A wheel's bearing housing sits in an inverted V in a rail cart's frame. This part gives one leg of the V its accurate seat. The datum is the housing bolt's axis on the seat's face; x runs up the leg toward the apex, y away from the wheel.

- The housing's flat face covers x = −32 to 210 mm and y = −61 to 19. One M20 bolt passes through at the origin.
- A 3 mm lip on the housing bears on this part's edge at y = −61 and must find it easily during assembly.
- Behind is a bent steel plate, flat from x = −120 to 221 and y = −68 to 27.
- Loads: 56 kN square to the seat, 7 kN on the edge.
- The frame is 5.5 m long and distorts as it is welded.
- 480 a year.

Machining a seat in a 5.5 m frame would need a very large mill, so the accurate face belongs on a small loose piece that is welded in last. I saw it from 90 x 10 mm S235 flat bar, and mill the seat and the edge at y = −61 before it goes in. For welding, the pads are bolted to one jig that stands for the cart's four wheelsets, and gaps behind them are packed with shim steel. Without the jig, the seat would only follow the frame's distortion.

It is 235 x 80 x 8 mm and spans x = −30 to 205, y = −61 to 19, nearly all of the housing's face. 56 kN on about 18,400 mm² is only 3 MPa, so mild steel is hard enough.

The 22 mm hole gives the M20 bolt play, because the edge and not the bolt sets the position. That edge has a 0.5 mm chamfer to lead the lip in. The remaining 2.5 mm of contact height carries 7 kN at about 12 MPa.

The part in build123d (millimetres):

```python
"""Left pad. The machined seat is z = 0, and the bolt hole the origin; the chamfer leads the housing's lip in."""

from build123d import *

PAD_T = 8
PAD_W = 80
PAD_FROM = -165
PAD_TO = 70
HOUSING_Z = 72
HOUSING_W = 85
BOLT_AT = -135
BOLT_Z = 138
BOLT_HOLE = 22
PAD_CHAMFER = 0.5
COVER_Z = HOUSING_Z + HOUSING_W
PAD_OFFSET = BOLT_Z - (COVER_Z - PAD_W / 2)

with BuildPart() as pad:
    with BuildSketch():
        with Locations(((PAD_FROM + PAD_TO) / 2 - BOLT_AT, -PAD_OFFSET)):
            Rectangle(PAD_TO - PAD_FROM, PAD_W)
        Circle(BOLT_HOLE / 2, mode=Mode.SUBTRACT)
    extrude(amount=PAD_T)
    chamfer(pad.edges().filter_by(Axis.X).group_by(Axis.Z)[0].sort_by(Axis.Y)[0], PAD_CHAMFER)

result = pad.part
```
